Close the left side of a drone's body. Datum: x forward from the centre, y left from the midplane, z up from the ground.

Posts of 5 mm stand at (68, 13.6) and (−69.3, 11) from z 7 to 39, and at (±27.2, 13.6) from z 16 to 39. The wall slides down over them to a plate at z 7 and is trapped by a plate at z 39. Behind x −74.8 a tail holder sits on the wall, its underside at z 30 as far back as x −77 and falling to z 24 at x −86; it takes the rear post above z 30.

The camera pivots on an M2 screw at x 60, z 24, in a bay 19 mm wide; its soft block is 19 mm high and reaches 10.5 mm behind the pivot. Stop it at 0 and 40 degrees up.

Arms, z 7 to 13, leave at 50 degrees to x and must slide out with the wall in place. Their wires enter above z 16 near x ±18. Circuit boards at x 0 reach y 15.5 and need air.

Behind, hold a tray 27.6 mm wide by a 2.2 mm screw at x −111.5, z 18.3, and a rubber-sleeved aerial 3.4 mm thick at x −92.5, z 7.8. A mirrored wall on the right is screwed to the tray's other side. Sideways knocks: 45 N. 5,000 a year.

One moulding can combine wall, guides and brackets, so I mould the panel in PC-ABS, which is tough and stiff. The wall is 1.6 mm, with its inside at y 16.3, 0.8 mm clear of the boards. Toward the tail it thickens to 2.2 mm and more for the 45 N knock.

A full-height sleeve on the front post locates the panel. The lugs on the other posts have slots of 5.3 × 5.9 mm, long in x, which give 0.45 mm each way and take up the scatter in the moulding's shrinkage. The mould is cut longer for the shrinkage itself, about 0.8 mm between the end posts.

The lower edge is cut away between x −37 and 37, so the arms slide out. Two three-cornered hoods cover the wires' way in.

A boss at the camera's pivot ends at y 9.5, half the bay. Two ribs inside meet the camera's block at 0 and 40 degrees.

Three louvres let air to the boards. At the tail a finger carries the tray's screw, and a 3 mm hole grips the aerial. Bevelled ribs outside stiffen the wall.

The part in FreeCAD (millimetres):

```python
"""Left panel."""

import math

import FreeCAD as App
import Part
from FreeCAD import Vector

SIDES = (1, -1)
BOTTOM_T = 3
ARM_T = 6
MIDDLE_T = 3
BOTTOM_Z = 4
ARM_Z = BOTTOM_Z + BOTTOM_T
DECK_Z = ARM_Z + ARM_T
MIDDLE_TOP = DECK_Z + MIDDLE_T
TOP_Z = 39
NOSE_POST, MID_POST, TAIL_POST = (68, 13.6), (27.2, 13.6), (-69.3, 11)
M2_CLEAR = 2.2
DRAFT = math.tan(math.radians(1))  # on a moulding's walls
PANEL_TOP, PANEL_FOOT, PANEL_SILL = TOP_Z - 0.05, ARM_Z + 0.05, MIDDLE_TOP + 0.4
PANEL_Y, PANEL_WALL, NOSE_Y, NOSE_INSIDE, FINGER_Y, FINGER_INSIDE = 17.9, 1.6, 13.8, 11.8, 16, 13.8
PANEL_OUTSIDE = [(-120, FINGER_Y), (-100, FINGER_Y), (-86, PANEL_Y), (44, PANEL_Y), (51, NOSE_Y), (82, NOSE_Y)]
TAIL_INSIDE = [(-88, 14.5), (-77, 15.7), (-45, 15.7), (-35, PANEL_Y - PANEL_WALL)]  # thicker, for a 45 N knock across the fingers
PANEL_INSIDE = [(-120, FINGER_INSIDE), (-100, FINGER_INSIDE), *TAIL_INSIDE, (43.5, PANEL_Y - PANEL_WALL), (50.5, NOSE_INSIDE), (82, NOSE_INSIDE)]
TAIL_SEAM = [(-86, 24), (-77, 30), (-74.8, 30)]
ARM_GATE = [(39, 4.5), (37.2, 6.5), (37.2, DECK_Z + 0.5), (34.2, PANEL_SILL)]  # an arm slides out through it with the panel in place
FINGER_ROOT = [(-93.7, 12.8), (-93.7, 13.8), (-94.6, 14.5)]
PANEL_OUTLINE = [(71.5, PANEL_TOP), (77.8, 26.5), (71.5, 14.5), (71.5, PANEL_FOOT), (44, PANEL_FOOT), (42, 4.5), *ARM_GATE, *[(-x, z) for x, z in ARM_GATE[::-1]],
                 (-60.5, 4.5), (-64.5, 8.6), (-74.5, 8.6), (-79, 4), (-94.5, 4), (-96.5, 6), (-96, 10.5), *FINGER_ROOT, (-112.5, 14.5), (-116, 18.3),
                 (-113, 22.5), (-100, 24), *TAIL_SEAM, (-74.8, PANEL_TOP), (-66, PANEL_TOP), (-64, 37), (-35, 37), (-33, PANEL_TOP), (-20.5, PANEL_TOP),
                 (-18.5, 37), (18, 37), (20, PANEL_TOP)]
RIB_H, RIB_BEVEL = 1.6, 0.9
PANEL_RIBS = [
    [(-7.5, 16.6), (7.5, 16.6), (12, 22.6), (15.5, 22.6), (27.5, 34.2), (38.5, 34.2), (43.6, 29), (43.6, 35), (40.5, 38.4), (21, 38.4), (4.5, 21), (-4.5, 21), (-21, 38.4),
     (-27, 38.4), (-30, 35.8), (-58, 35.8), (-67.5, 26.5), (-64.5, 23.8), (-56, 32.4), (-25, 32.4), (-15.5, 22.6), (-12, 22.6)],
    [(-61.5, 20.6), (-42, 20.6), (-42, 12), (-38.5, 8.5), (-38.5, 23), (-33, 28.4), (-35.4, 30.6), (-41.4, 24.4), (-59, 24.4)],
    [(-74.3, 38), (-74.3, 33.4), (-69.2, 28.4), (-66.8, 30.8)],
    [(-72.4, 29), (-85, 16.4), (-82.6, 14.2), (-70, 26.8)],
    [(38.5, 18.6), (43.6, 18.6), (43.6, 27), (40.6, 27), (40.6, 21.6), (38.5, 21.6)]]
LOW_RIB_H, LOW_RIB_BEVEL = 1, 0.6
LOW_RIBS = [[(-27.4, 21.6), (-29, 20), (-36.6, 27.6), (-35, 29.2)], [(-62, 22.4), (-63.4, 21), (-67, 24.6), (-70.4, 21.2), (-71.8, 22.6), (-67, 27.4)]]
BEAD_W, BEAD_H, BEAD_BEVEL = 1.5, 0.6, 0.4
BEADS = [[(14.6, 24.2), (26.8, 36), (39.2, 36), (42, 33.2)], [(-14.6, 24.2), (-24.4, 34.1), (-56.8, 34.1), (-64.4, 26.5)]]  # along the two arches
VEE, VEE_RAMP, VEE_BREAK = [(4.5, 21), (21, 38.4)], 2.2, (0.42, 0.48)  # the flanks slope down into the louvred field; the rear one is parted
FINGER_RIB, FINGER_RIB_Y, FINGER_RIB_BEVEL = [(-84, 15), (-108.4, 15), (-108.4, 22.4), (-100, 23.5), (-84, 23.5)], (15.4, 17.6), 1.8
SLEEVE_FOOT, SLEEVE_FOOT_Y, SLEEVE_FOOT_BEVEL = (6.8, 15), (15.4, 18.6), 0.9  # width, top
HOLE_RIM = 1.4
NOSE_RIB = [(52, 7.6), (62.6, 7.6), (62.6, 12.6), (56, 12.6), (52, 16.6)]
LOUVRES, LOUVRE_H = [(24.4, 8), (28.4, 15), (32.4, 22)], 1.6  # height, length
USB_WINDOW = (13, 7)  # takes a USB-C plug's 12.35 x 6.5 overmould
LUG_R, LUG_T, LUG_BORE, SLEEVE_AF, SLEEVE_MOUTH = 4.2, 3, 5.3, 8.2, 5.6
LUG_SLOT = 5.9  # the nose sleeve locates the panel, and the lugs' slots take up the scatter in its shrinkage
MID_LUGS, TAIL_LUGS = (22.8, PANEL_TOP - LUG_T), (8.8, 27)
HOOD_FOOT, HOOD_CROWN, HOOD_TOP = [(8.4, 17), (15.6, 25.6), (26, 17)], [(10, 17), (16.2, 24.4), (25.4, 17)], 22.4
HOOD_ROOM, HOOD_CEILING = [(10.8, 15), (11.3, 16.6), (19.2, 26), (23.2, 26), (23.4, 15)], 20.7
DIPOLE_AT, DIPOLE_HOLE, TIE_HOLE_AT, TIE_HOLE = (-92.5, 7.8), 3, (-83, 9), 3.4
TRAY_SCREW, TRAY_SCREW_CLEAR = (-111.5, 18.3), 2.4
CAMERA_AT, CAMERA_TILT, CAMERA_BAY = (60, 24), 40, 19  # standard 19 mm bay
CHEEK_BACK = -10.5
CHEEK_H = 19
PIVOT_BOSS = 6.6
PIVOT_BOSS_Y = 14.7
STOP_RIB, STOP_Y, STOP_ARM = (6, 2.2), 4, 5  # tilt stops
BOARD_T = 1.6
PRESS_NUT = (6.3, 1.5, 0.9)
GROMMET_SHORT = 1.9
GROMMET_LONG = 2.5
STACK_Z = MIDDLE_TOP + PRESS_NUT[1]
ESC_Z = STACK_Z + GROMMET_SHORT
FC_Z = ESC_Z + BOARD_T + 2 * GROMMET_LONG
USB_Z = FC_Z + BOARD_T + 1.6

UP, LEFT = Vector(0, 0, 1), Vector(0, 1, 0)


def flipped(points, sx=1, sy=-1):
    return [(sx * x, sy * y) for x, y in points]


def turned(point, degrees):
    a = math.radians(degrees)
    return (point[0] * math.cos(a) - point[1] * math.sin(a), point[0] * math.sin(a) + point[1] * math.cos(a))


def inset(points, by):
    """The outline with each edge moved inward."""
    corners = [Vector(*p) for p in points]
    sense = math.copysign(1, sum(a.cross(b).z for a, b in zip(corners, corners[1:] + corners[:1])))
    moved = []
    for before, corner, after in zip(corners[-1:] + corners, corners, corners[1:] + corners[:1]):
        m, n = (Vector(0, 0, sense).cross(way).normalize() for way in (corner - before, after - corner))
        p = corner + (m + n) * (by / (1 + m.dot(n)))
        moved.append((p.x, p.y))
    return moved


def level_plane(z):
    """Sketches in x and y."""
    return App.Placement(Vector(0, 0, z), App.Rotation())


def side_plane(y):
    """Sketches in x and z; the normal points to -Y."""
    return App.Placement(Vector(0, y, 0), App.Rotation(Vector(1, 0, 0), 90))


def end_plane(x):
    """Sketches in y and z; the normal points to +X."""
    return App.Placement(Vector(x, 0, 0), App.Rotation(Vector(1, 1, 1), 120))


def polygon(points, plane):
    corners = [plane.multVec(Vector(*p)) for p in points]
    return Part.makePolygon(corners + corners[:1])


def outline(points, plane=level_plane(0)):
    """A face of straight edges."""
    return Part.Face(polygon(points, plane))


def slot(length, width, centre, plane, angle=0):
    """A closed wire with round ends; the length is overall."""
    r = width / 2
    reach = length / 2 - r
    points = [(-reach, -r), (reach, -r), (reach + r, 0), (reach, r), (-reach, r), (-reach - r, 0)]
    a, b, c, d, e, f = [plane.multVec(Vector(*centre) + Vector(*turned(p, angle))) for p in points]
    return Part.Wire([Part.makeLine(a, b), Part.Arc(b, c, d).toShape(), Part.makeLine(d, e), Part.Arc(e, f, a).toShape()])


def rectangle(x0, x1, y0, y1):
    return [(x0, y0), (x1, y0), (x1, y1), (x0, y1)]


def hexagon(across_flats, centre=(0, 0)):
    corners = [turned((across_flats / math.sqrt(3), 0), 60 * k) for k in range(6)]
    return [(centre[0] + x, centre[1] + y) for x, y in corners]


def tilt_stop(place, angle):
    """A rib on the wall that stands edge-on to the push of the cheek, the camera's soft block."""
    lean = (PANEL_Y - STOP_Y) * DRAFT * 0.6
    centre = (CAMERA_AT[0] + place[0], CAMERA_AT[1] + place[1])
    rib = Part.makeLoft([slot(STOP_RIB[0] + more, STOP_RIB[1] + more, centre, side_plane(y), angle)
                         for y, more in ((STOP_Y, 0), (PANEL_Y, 2 * lean))], True, True)
    room = outline([(0, 0), *[(x, y - 0.5) for x, y in PANEL_OUTSIDE[3:]], (PANEL_OUTSIDE[-1][0], 0)])
    return rib.common(room.extrude(UP * TOP_Z))


def tilt_stops():
    """The cheek's back meets one when level, and its underside the other at full tilt."""
    back = STOP_RIB[0] / 2 - STOP_Y * DRAFT
    return [tilt_stop((CHEEK_BACK - back, -STOP_ARM), 0), tilt_stop(turned((-STOP_ARM, -CHEEK_H / 2 - back), CAMERA_TILT), CAMERA_TILT + 90)]


def panel_lugs():
    """Centre and underside of each lug that rides on a standoff."""
    return [((i * MID_POST[0], MID_POST[1]), z) for i in SIDES for z in MID_LUGS] + [(TAIL_POST, z) for z in TAIL_LUGS]


def lug(centre, z):
    (x, y), root, tip = centre, PANEL_Y - PANEL_WALL / 2, centre[1] - LUG_R
    lean = (root - tip) * DRAFT
    a, b = turned((LUG_R, 0), -3), (LUG_R + (root - y) * math.tan(math.radians(3)), root - y)
    flanks = [Vector(x + a[0], y + a[1], z), Vector(x + b[0], y + b[1], z), Vector(x - b[0], y + b[1], z), Vector(x - a[0], y + a[1], z)]
    nose = Part.Arc(flanks[-1], Vector(x, tip, z), flanks[0]).toShape()
    part = Part.Face(Part.Wire([*Part.makePolygon(flanks).Edges, nose])).extrude(UP * LUG_T)
    wedge = [(root, z), (root, z + LUG_T), (tip, z + LUG_T - lean), (tip, z + lean)]
    return part.common(outline(wedge, end_plane(x - 2 * LUG_R)).extrude(Vector(4 * LUG_R, 0, 0)))


def lug_slot(centre, low, high):
    return Part.Face(slot(LUG_SLOT, LUG_BORE, centre, level_plane(low))).extrude(UP * (high - low))


def hood(sense):
    """The three-cornered roof under which an arm's wires go in."""
    part = Part.makeLoft([polygon(flipped(HOOD_FOOT, sense, 1), level_plane(PANEL_SILL)), polygon(flipped(HOOD_CROWN, sense, 1), level_plane(HOOD_TOP))], True, True)
    wedge = [(PANEL_Y - 1, PANEL_SILL), (27, PANEL_SILL + 0.3), (27, HOOD_TOP - 0.6), (PANEL_Y - 1, HOOD_TOP)]
    return part.common(outline(wedge, end_plane(-30)).extrude(Vector(60, 0, 0)))


def hood_room(sense):
    room = outline(flipped(HOOD_ROOM, sense, 1)).extrude(UP * HOOD_TOP)
    wedge = [(15, MIDDLE_TOP - 1), (27, MIDDLE_TOP - 1), (27, HOOD_CEILING - 0.3), (15, HOOD_CEILING)]
    return room.common(outline(wedge, end_plane(-30)).extrude(Vector(60, 0, 0)))


def sleeve_bore():
    """Two cones that meet in a waist halfway up."""
    half, mouth, waist = (PANEL_TOP - PANEL_FOOT) / 2, SLEEVE_MOUTH / 2, LUG_BORE / 2 - 0.05
    return [Part.makeCone(mouth, waist, half, Vector(*NOSE_POST, PANEL_FOOT)), Part.makeCone(waist, mouth, half, Vector(*NOSE_POST, PANEL_FOOT + half))]


def ridge(points, foot, crown, bevel):
    """A bevelled rib on the panel's outside, between two values of y."""
    return Part.makeLoft([polygon(points, side_plane(foot)), polygon(inset(points, bevel), side_plane(crown))], True, True)


def band(line, width):
    """The outline of a strip along an open line."""
    ways = [(Vector(*b) - Vector(*a)).normalize().cross(UP) for a, b in zip(line, line[1:])]
    across = [(m + n) * (width / 2 / (1 + m.dot(n))) for m, n in zip(ways[:1] + ways, ways + ways[-1:])]
    return [(p[0] + v.x * side, p[1] + v.y * side) for side in SIDES for p, v in list(zip(line, across))[::side]]


def vee_ramp(sense, start, end):
    """A stretch of the sloping face inside one flank of the V."""
    low, high = (Vector(sense * x, PANEL_Y, z) for x, z in VEE)
    way = (high - low).normalize()
    inward, foot = Vector(-sense * way.z, 0, abs(way.x)), low + (high - low) * start
    section = [(VEE_RAMP, -0.2), (-RIB_BEVEL - 0.2, RIB_H - 0.1), (-RIB_BEVEL - 0.2, -0.2)]
    corners = [foot + inward * u + LEFT * v for u, v in section]
    return Part.Face(Part.makePolygon(corners + corners[:1])).extrude((high - low) * (end - start))


def panel_ridges():
    (width, top), crown, x = SLEEVE_FOOT, PANEL_Y + RIB_H, NOSE_POST[0]
    return [*(ridge(rib, PANEL_Y, crown, RIB_BEVEL) for rib in PANEL_RIBS), ridge(NOSE_RIB, NOSE_Y, NOSE_Y + RIB_H, RIB_BEVEL),
            *(ridge(rib, PANEL_Y, PANEL_Y + LOW_RIB_H, LOW_RIB_BEVEL) for rib in LOW_RIBS), *(ridge(band(line, BEAD_W), crown, crown + BEAD_H, BEAD_BEVEL) for line in BEADS),
            vee_ramp(1, 0, 0.85), vee_ramp(-1, 0, VEE_BREAK[0]), vee_ramp(-1, VEE_BREAK[1], 0.85), ridge(FINGER_RIB, *FINGER_RIB_Y, FINGER_RIB_BEVEL),
            ridge(rectangle(x - width / 2, x + width / 2, PANEL_FOOT + 0.2, top), *SLEEVE_FOOT_Y, SLEEVE_FOOT_BEVEL)]


usb = False

lugs, hoods, rooms = [lug(*place) for place in panel_lugs()], [hood(s) for s in SIDES], [hood_room(s) for s in SIDES]
stops, ridges = tilt_stops(), panel_ridges()
panel = outline(PANEL_OUTSIDE + PANEL_INSIDE[::-1]).extrude(UP * TOP_Z)
panel = panel.common(outline(PANEL_OUTLINE, side_plane(0)).extrude(LEFT * 30))
panel = panel.fuse(ridges + lugs + hoods + stops)
for (x, z), d, crown in ((DIPOLE_AT, DIPOLE_HOLE, PANEL_Y), (TIE_HOLE_AT, TIE_HOLE, PANEL_Y + LOW_RIB_H)):
    panel = panel.fuse(Part.makeCone(d / 2 + HOLE_RIM - 0.4, d / 2 + HOLE_RIM + 0.4, PANEL_WALL, Vector(x, crown, z), -LEFT))
panel = panel.cut(rooms)
panel = panel.fuse(outline(hexagon(SLEEVE_AF, NOSE_POST), level_plane(PANEL_FOOT)).extrude(UP * (PANEL_TOP - PANEL_FOOT)))
panel = panel.cut(sleeve_bore())
panel = panel.cut([lug_slot(centre, z, z + LUG_T) for centre, z in panel_lugs()])
x, z = CAMERA_AT
panel = panel.fuse(Part.makeCylinder(PIVOT_BOSS / 2, PIVOT_BOSS_Y - NOSE_INSIDE, Vector(x, NOSE_INSIDE, z), LEFT))
panel = panel.fuse(Part.makeCone(PIVOT_BOSS / 2, PIVOT_BOSS / 2 - 0.3, NOSE_INSIDE - CAMERA_BAY / 2, Vector(x, NOSE_INSIDE, z), -LEFT))
holes = [Part.makeCylinder(d / 2, 30, Vector(x, 0, z), LEFT)
         for (x, z), d in ((CAMERA_AT, M2_CLEAR), (DIPOLE_AT, DIPOLE_HOLE), (TIE_HOLE_AT, TIE_HOLE), (TRAY_SCREW, TRAY_SCREW_CLEAR))]
if usb:
    width, height = USB_WINDOW
    window = Part.makeBox(width, 30, height, Vector(-width / 2, 0, USB_Z - height / 2))
    holes.append(window.makeFillet(2, [e for e in window.Edges if e.BoundBox.YLength > 29]))
else:
    for height, length in LOUVRES:
        holes.append(Part.Face(slot(length, LOUVRE_H, (0, height), side_plane(0))).extrude(LEFT * 30))
panel = panel.cut(holes)

result = panel.removeSplitter()
Part.show(result)
```
